A robot's push handle folds about two hubs, one at each end of its tube. Dimensions are from the pivot axis and the hub's inner face.

- Pivot: a steel sleeve, 19.96 mm outside, is pressed 11 mm deep into the inner face.
- Lock: a steel hexagon, 13.24 mm across flats, slides through the middle and must carry 31 N m into the hub.
- Button: 30 mm across, on the outer end of the hexagon. Its rim rests 28 mm out and moves 4 mm inward against a spring 23 mm outside.
- Tube: 25 mm, square to the pivot, its axis 18 mm out, its end 23.5 mm from the pivot. It must be removable. A plug bonded into its end is tapped M4 from the outer side, 60 mm from the pivot.
- Stops: a fixed 6 mm pin at 17 mm radius reaches 5 mm into the hub and ends a swing of 150 degrees. At mid-swing it lies opposite the tube.
- It is handled daily, in view. 4,000 a year.

So many features at different depths point to a casting. At 4,000 a year I die cast the hub in A380, with a slide for the tube's socket, and machine only the fits.

The body is 48 mm across and 36 mm wide. From inside come the sleeve's seat, bored 19.9 mm for a 0.06 mm press, then the hexagon, then the button's well. The hexagon is broached 13.3 mm across flats and 13 mm long. Under 31 N m its flats see a mean pressure of about 54 MPa, which A380 stands. The floor round it, 24 mm out, is the spring's seat and the button's stop.

The socket holds the tube over 50 mm, in a neck 32 mm across. One countersunk M4 screw goes through the neck's outer wall into the tube's tapped plug, so the tube comes out.

Pockets cored from the inner face keep the walls even. One ends in two round seats, 149 degrees apart, which catch the 6 mm pin at each end of the swing. Paint covers the cast skin.

The part in CadQuery (millimetres):

```python
"""Handle hub."""

import math
import cadquery as cq

CLEAR = {3: 3.4, 4: 4.5, 5: 5.5, 6: 6.6, 8: 8.4}  # clearance holes
HUB_D = 48
HUB_W = 36
BUTTON_D = 30
TUBE_D = 25
SOCKET, CROSS_SCREW, HANDLE_SWING = (23.5, 74), 60, 150
LOCK_HEX = 13.3
STOP_PIN_R = 17
BUSH_SEAT = 11
BUTTON_WELL = 24
SLEEVE_SEAT = 19.9
SIDES = (1, -1)


def circle_of(radius, angles):
    return [(radius * math.cos(math.radians(a)), radius * math.sin(math.radians(a))) for a in angles]


def turned(profile):
    """A body of revolution about z through (radius, z)."""
    return cq.Workplane("XZ").polyline(profile).close().revolve(360, (0, 0, 0), (0, 1, 0))


# z runs outward along the pivot, the socket toward -y
middle, radius = HUB_W / 2, HUB_D / 2
hub = (
    turned([(0, 0), (radius - 0.4, 0), (radius, middle), (radius - 0.4, HUB_W), (0, HUB_W)])
    .faces(">Z").edges().fillet(2)
    .union(cq.Workplane("XZ", origin=(0, 0, middle)).circle(32 / 2).extrude(SOCKET[1]))
)

# cored out; the rear one ends in round seats for the stop pin
pockets = turned([(13.5, -1), (20.9, -1), (20, 31), (18, 31), (17.5, 20), (14.1, 20)]).cut(
    cq.Workplane("YZ").polyline([(-1.75, -1), (4.6, -1), (5.5, 32), (-2.8, 32)]).close().extrude(30, both=True)
)
for u, v in circle_of(STOP_PIN_R, [90 + s * (HANDLE_SWING / 2 - 0.7) for s in SIDES]):
    seat = cq.Solid.makeCone(
        6.7 / 2, 6.7 / 2 - 18 * math.tan(math.radians(1.4)), 18, cq.Vector(u, v, -1), cq.Vector(0, 0, 1)
    )
    pockets = pockets.union(cq.Workplane(obj=seat))

button_well = turned([
    (0, BUTTON_WELL), (BUTTON_D / 2 + 0.3, BUTTON_WELL), (BUTTON_D / 2 + 0.7, HUB_W + 1), (0, HUB_W + 1)
])
tube_socket = (
    cq.Workplane("XZ", origin=(0, -SOCKET[0], middle))
    .circle((TUBE_D + 0.15) / 2)
    .extrude(SOCKET[1] - SOCKET[0])
)
sleeve_seat = cq.Workplane("XY").circle(SLEEVE_SEAT / 2).extrude(BUSH_SEAT)
lock_hex = (
    cq.Workplane("XY", origin=(0, 0, BUSH_SEAT))
    .polygon(6, LOCK_HEX / math.cos(math.radians(30)))
    .extrude(BUTTON_WELL - BUSH_SEAT)
)

hub = (
    hub.cut(pockets)
    .cut(button_well)
    .cut(tube_socket)
    .cut(sleeve_seat)
    .cut(lock_hex)
    .copyWorkplane(cq.Workplane("XY", origin=(0, 0, middle + 16)))
    .pushPoints([(0, -CROSS_SCREW)])
    .cskHole(CLEAR[4], 2 * 4.7, 90, depth=6)
)

result = hub
```
